Two ribs near the middle of a drone's wing pass the weight of the pod and the pull of the tail into the spar. Design that rib; 100 are needed a year.

Positions are x aft of the leading edge and z above the chord line, in mm.
- Blocks bonded to its inner face take the wing screws, at x = 26 and x = 198. Worst load: 45 N down at x = 198.
- Spar at x = 75: a 1.5 mm web, 22.4 high, centred on z = 9.8, with an 8 x 1 carbon strip above and below.
- Rear web at x = 159.25: 1.5 mm thick, 12.2 high, centred on z = 7.4.
- Thin webs, 1 mm, at x = 39 and 121.
- All webs run through the rib's plane and stand in place first; the rib comes down from above.
- Wing skins are bonded to its top and bottom edges; they stand about 25 apart at the spar and 11 at x = 167. The leading edge ends at x = 6, and the rib may reach x = 220.
- Bundles of leads cross at (97, 11) and (135, 8).

This rib is a cantilever behind the spar, so I keep it solid: 3 mm birch plywood with no lightening windows. Its only holes are 14 mm and 8 mm, for the leads.

The laser cuts the outline and all slots in one pass. Each web slot opens downward from mid-height, so the rib drops over webs slotted the other way. Slots are 0.2 mm wider than the webs, for glue. Notches 8.2 mm wide clear the carbon strips.

Just behind the rear web, at x = 167, the rib is 10.6 mm deep. The stress there is 45 x 31 / 56 = 25 MPa, which plywood carries.

The slots are the weak places. Alone, the 6.2 mm left above the rear web would see 45 x 38.75 / 19.2 = 91 MPa, and the 11.2 mm left at the spar 45 x 123 / 63 = 88 MPa. The webs must be glued tight in their slots and the skins must help. I would load-test these joints first.

The part in FreeCAD (millimetres):

```python
"""Middle rib. 3 mm thick, without lightening windows: it carries the pod from the wing screws to the spar."""

import math
import FreeCAD as App
import Part
from FreeCAD import Vector

SIDES = (1, -1)
BOND = 0.1  # glue line
PLY, THIN_PLY = 1.5, 1  # birch aircraft plywood
SLOT_PLAY = 0.2
CHORD = 226
SKIN = 0.4
CELL_BEND = 240  # the upper skin's tightest curve under the wing's solar cells
UPPER = ((0, 0), (0, 2.2, 3), (6.5, 9.4, 18), (54, 24.5, CELL_BEND), (115, 22, CELL_BEND), (146, 16.75, 330), (CHORD, 0.85))
LOWER = ((CHORD, 0), (165, 1.2, 500), (24, -5.5, 120), (0, -3.3, 3), (0, 0))
INSET = SKIN + BOND
MIDDLE_HOLES = ((97, 11, 14), (135, 8, 8))
MIDDLE_PLY = 2 * PLY  # these two ribs carry the pod and the tail
RIB_END = 215
SPAR_X = 75
SPAR_Z = 9.8
SPAR_WEB = 22.4
CAP_W = 8
REAR_X = 159.25
REAR_Z = 7.4
FRONT_WEB_X = 39
MID_WEB_X = 121
NOSE_BACK = 6


def legs(corners):
    """The straights and arcs of an outline, as (start, heading, length, curvature)."""
    points, found = [Vector(c[0], 0, c[1]) for c in corners], []
    start = points[0]
    for a, b, c, (_, _, radius) in zip(points, points[1:], points[2:], corners[1:-1]):
        u, v = (b - a).normalize(), (c - b).normalize()
        turn, heading = math.atan2(u.x * v.z - u.z * v.x, u.dot(v)), math.atan2(u.z, u.x)
        reach = radius * math.tan(abs(turn) / 2)
        found.append((start, heading, (b - u * reach - start).Length, 0))
        found.append((b - u * reach, heading, radius * abs(turn), math.copysign(1 / radius, turn)))
        start = b + v * reach
    last = points[-1] - start
    return (*found, (start, math.atan2(last.z, last.x), last.Length, 0))


def girth(corners):
    return sum(leg[2] for leg in legs(corners))


def spot(corners, s, out=0):
    """The point at the run s along an outline, out above its surface."""
    for start, heading, length, bend in legs(corners):
        if s <= length + 1e-9:
            break
        s -= length
    now = heading + bend * s
    if bend:
        step = Vector((math.sin(now) - math.sin(heading)) / bend, 0, (math.cos(heading) - math.cos(now)) / bend)
    else:
        step = Vector(math.cos(now) * s, 0, math.sin(now) * s)
    return start + step + Vector(-math.sin(now) * out, 0, math.cos(now) * out)


def run_to(corners, x):
    """The run along a surface to the chord station x."""
    low, high, aft = 0, girth(corners), corners[-1][0] > corners[0][0]
    for _ in range(50):
        middle = (low + high) / 2
        low, high = (middle, high) if (spot(corners, middle).x < x) == aft else (low, middle)
    return low


def level(corners, x, out=0):
    return spot(corners, run_to(corners, x), out).z


def trace(corners, out, s0, s1):
    """The edges of an outline between two runs."""
    run, edges = 0, []
    for _, _, length, bend in legs(corners):
        a, b = max(run, s0), min(run + length, s1)
        run += length
        if b - a > 1e-6:
            p, q, r = (spot(corners, s, out) for s in (a, (a + b) / 2, b))
            edges.append((Part.Arc(p, q, r) if bend else Part.LineSegment(p, r)).toShape())
    return edges


def airfoil(inset, front, rear, thick):
    """The wing's section between two chord stations, thick across y = 0."""
    top, bottom = (trace(side, -inset, *sorted(run_to(side, x) for x in (front - 5, rear + 1))) for side in (UPPER, LOWER))
    top_start, top_end = top[0].valueAt(top[0].FirstParameter), top[-1].valueAt(top[-1].LastParameter)
    bottom_start, bottom_end = bottom[0].valueAt(bottom[0].FirstParameter), bottom[-1].valueAt(bottom[-1].LastParameter)
    tail = Part.LineSegment(top_end, bottom_start).toShape()
    nose = Part.LineSegment(bottom_end, top_start).toShape()
    section = Part.Face(Part.Wire([*top, tail, *bottom, nose]))
    section.translate(Vector(0, -thick / 2, 0))
    span = Part.makeBox(rear - front, 2 * thick, CHORD, Vector(front, -thick, -CHORD / 2))
    return section.extrude(Vector(0, thick, 0)).common(span)


def web_middle(x):
    """The middle of a thin web that stands between the skins at x."""
    top, bottom = (level(side, x, -INSET) for side in (UPPER, LOWER))
    return round((top + bottom) / 2, 1)


def slot(x, top, width, height):
    """A cutter through the rib, centred on x and running down from top."""
    return Part.makeBox(width, 2 * thick, height, Vector(x - width / 2, -thick, top - height))


rear = RIB_END
thick = MIDDLE_PLY

part = airfoil(INSET, NOSE_BACK + BOND, rear, thick)

cutters = []
for x, z, d in MIDDLE_HOLES:
    cutters.append(Part.makeCylinder(d / 2, 2 * thick, Vector(x, -thick, z), Vector(0, 1, 0)))
for way in SIDES:
    cutters.append(slot(SPAR_X, SPAR_Z + way * (SPAR_WEB / 2 + 2) + 2, CAP_W + SLOT_PLAY, 4))  # spar caps
for x, z in ((SPAR_X, SPAR_Z), (REAR_X, REAR_Z)):
    cutters.append(slot(x, z, PLY + SLOT_PLAY, 20))  # half laps for the webs
for x in (FRONT_WEB_X, MID_WEB_X):
    cutters.append(slot(x, web_middle(x), THIN_PLY + SLOT_PLAY, 20))

for cutter in cutters:
    part = part.cut(cutter)

result = part.removeSplitter()
Part.show(result)
```
